A pallet oils its own guide rail with a wiper that rides in the rail's groove; please design that wiper. It sits in a square socket, 7.4 mm wide and 11 mm deep, and a 4 mm pin crosses it, parallel to the groove, 5 mm above the socket's floor. That floor is the datum. A spring presses the socket toward the rail with 3 to 6 N, and on a straight the rail's face is 16 mm from the floor. The groove is 90° and 8.6 mm wide at the face.

ISO VG 46 oil drips on one side of the wiper, 4 to 11 mm from the floor, and has to reach both flanks. It slides at up to 2.5 m/s, at 0 to 50 °C. Yearly need: 1,000.

Oil has to travel from the socket to the rail without a pump, so the wiper is wool felt, which soaks it up and passes it along. It also bears lightly on the steel.

The strip is 8 mm square, 0.6 mm more than its socket, so it is squeezed in; a 4 mm hole 5 mm from its end takes the pin, which stops the rail from dragging it out. At 19.5 mm long it reaches 3.5 mm into the groove on a straight.

Its end is cut to a 90° wedge with a 1.5 mm flat. At that depth the groove is 1.6 mm wide, so the felt meets both flanks and doesn't stand on the groove's bottom. The outline with its hole is blanked in one stroke from 8 mm sheet, with a steel rule die that is cheap enough for 1,000 a year.

The model, in CadQuery:

```python
"""Felt, lying flat as it is blanked: the socket's floor is at y = 0, the rail lies toward +Y, and Z runs along the groove."""

import cadquery as cq

FELT_W = 8
FELT_L = 19.5
FELT_LAND = 1.5
FELT_PIN_D = 4
FELT_PIN_AT = 5


def symmetric(half):
    return half + [(-u, v) for u, v in half[::-1]]


FELT = symmetric([(FELT_W / 2, 0), (FELT_W / 2, FELT_L - (FELT_W - FELT_LAND) / 2), (FELT_LAND / 2, FELT_L)])

felt = (
    cq.Workplane("XY")
    .polyline(FELT)
    .close()
    .moveTo(0, FELT_PIN_AT)
    .circle(FELT_PIN_D / 2)
    .extrude(FELT_W)
)

result = felt
```
